At each mouth of a hot tunnel hangs a slit cloth curtain, 324 wide and 0.5 thick. Its top band, 12 high, is gripped between a mica pad on the outside and a 0.8 stainless flange on the inside. Your part backs that flange and spreads the grip over the whole width.

Stainless M3 x 10 screws come from outside at the middle of the band, one at the tunnel's centre and one 100 to each side. After a 0.6 washer they pass 6.5 mm of housing, pad, cloth and flange. Nobody can reach behind to hold a nut. The flange is part of a light sheet frame, which only these screws hold to the housing.

Behind the flange an insulating board moves closer as it warms and leaves 3.8 mm. The air there is hot and carries flux. The curtains get replaced, so the screws must come out again. 800 a year.

The screws need a thread on the blind side, and the flange is too thin to hold one. A flat bar of 304 stainless, 12 x 2, gives both thread and stiffness. It is sawn to the curtain's 324, drilled and tapped; there is nothing to fold.

The bar covers the full height of the gripped band. Its 2 mm hold four turns of M3, enough for screws that only pinch cloth and carry the frame and the bar, under 2 N together. The screw has 10 - 0.6 - 6.5 = 2.9 left when it reaches the bar, so it comes out 0.9 behind. That keeps 0.9 clear of the board at its hottest.

The three holes lie on the bar's centre line at 0 and ±100. The part is symmetrical and can't be put in the wrong way round. Stainless suits the flux, and it welds to the flange, so there is no loose bar to line up when the curtain is changed. The frame comes free with the last screw and takes the bar along, so it has to be held up while the screws are out. Stainless screws can seize in a stainless thread, so they go in with anti-seize paste, each time anew.

The model, in build123d:

```python
"""Curtain clamp."""

from build123d import *

PLATE = 5
CURTAIN_W = 324
CLAMP_H, CLAMP_T, CLAMP_YS = 12, 2, (-100, 0, 100)


def pad(size, z0, z1, radius=0, points=((0, 0),), plane=Plane.XY, mode=Mode.ADD):
    """Rectangles on the plane, extruded from z0 to z1."""
    with BuildSketch(plane.offset(z0)) as outline:
        with Locations(*points):
            if radius:
                RectangleRounded(*size, radius)
            else:
                Rectangle(*size)
    extrude(outline.sketch, z1 - z0, dir=plane.z_dir, mode=mode)


def boss(d, z0, z1, points=((0, 0),), plane=Plane.XY, mode=Mode.ADD):
    """Circles on the plane, extruded from z0 to z1."""
    with BuildSketch(plane.offset(z0)) as outline:
        with Locations(*points):
            Circle(d / 2)
    extrude(outline.sketch, z1 - z0, dir=plane.z_dir, mode=mode)


def pierce(plane, points, d, depth=PLATE):
    boss(d, -depth, depth, points, plane, Mode.SUBTRACT)


with BuildPart() as clamp:
    pad((CURTAIN_W, CLAMP_H), -CLAMP_T, 0, plane=Plane.YZ)
    pierce(Plane.YZ, [(y, 0) for y in CLAMP_YS], 3)  # tapped M3

result = clamp.part
```
